- Joins two battery contactors to eight arm fuses under the deck of an electric cargo drone, at up to 100.8 V.
- Datum: centre of the craft. Contactor posts and supports end in one plane, above the conductor; the fuses lie against its underside.
- Contactor posts, M8: (50, ±45) mm.
- Fuse ends, M8, bolted from below with no room to hold a nut above: x = −36, −12, 12 and 36 at y = ±334.
- Insulating supports with M4 threads: (50, ±175), (50, ±305) and (−36, ±305).
- The minus conductor's near edge runs at x = −36 up to y = ±245, then slants to x = −58 at ±280 and beyond. Keep 10 mm away.
- Current: 760 A for four minutes, shared equally by contactors and fuses.
- Vibration; dry but possibly damp air. 60 a year.

Each end of the craft draws four times 95 A, so 380 A flows from the contactors each way. A copper strip 28 × 3 mm carries this at 4.5 A/mm², and at 5.4 beside the support holes. Even if no heat left it, four minutes would warm the full strip by about 25 K.

One flat piece, laser-cut, avoids bolted joints between the long bar and the cross bars. The long bar lies at x = 50. A cross bar at each end passes over its four fuse ends and finishes in a 20 mm tab for the outer support. Cut off at x = −46, it stays 12 mm from the minus conductor.

The fuse holes are 10.5 mm and take self-clinching M8 nuts, so the fuses can be bolted from below. Contactor holes are 9 mm and support holes 4.5 mm. Corners are rounded to 5 mm, and 8 µm of tin keeps the contact faces from tarnishing.

CAD program (CadQuery, mm):

```python
"""Plus busbar."""

import cadquery as cq

CLEAR = {3: 3.4, 4: 4.5, 5: 5.5, 6: 6.6, 8: 9}
BUS_X = 50
BUS_W = 28
BUS_T = 3
BUS_TAB = 20
CONTACTOR_Y = 45
BLOCK_Y = 385
ARM_FUSE_X = (-36, -12, 12, 36)
ARM_FUSE_SPAN = 51
FUSE_NUT_D = 10.5
FUSE_BAR_Y = BLOCK_Y - ARM_FUSE_SPAN
STAND_OFF_AT = [(BUS_X, 175), (BUS_X, 305), (ARM_FUSE_X[0], 305)]

FUSE_NUTS = [(x, way * FUSE_BAR_Y) for way in (1, -1) for x in ARM_FUSE_X]
STAND_OFFS = [(x, way * y) for way in (1, -1) for x, y in STAND_OFF_AT]


def plus_bar():
    """From the contactors to a cross bar at each end, which feeds four arm fuses and has a tab at its tip for a stand-off."""
    half, (tab_x, tab_y) = BUS_W / 2, STAND_OFF_AT[-1]
    tip, heel, foot = tab_x - BUS_TAB / 2, tab_x + BUS_TAB / 2, tab_y - BUS_TAB / 2
    end = [
        (BUS_X + half, FUSE_BAR_Y + half),
        (tip, FUSE_BAR_Y + half),
        (tip, foot),
        (heel, foot),
        (heel, FUSE_BAR_Y - half),
        (BUS_X - half, FUSE_BAR_Y - half),
    ]
    return (
        cq.Workplane("XY")
        .polyline([*end, *[(x, -y) for x, y in end[::-1]]])
        .close()
        .extrude(BUS_T)
        .edges("|Z")
        .fillet(5)
        .faces(">Z")
        .workplane(origin=(0, 0, BUS_T))
        .pushPoints([(BUS_X, -CONTACTOR_Y), (BUS_X, CONTACTOR_Y)])
        .hole(CLEAR[8])
        .faces(">Z")
        .workplane(origin=(0, 0, BUS_T))
        .pushPoints(STAND_OFFS)
        .hole(CLEAR[4])
    )


result = (
    plus_bar()
    .faces(">Z")
    .workplane(origin=(0, 0, BUS_T))
    .pushPoints(FUSE_NUTS)
    .hole(FUSE_NUT_D)
)
```
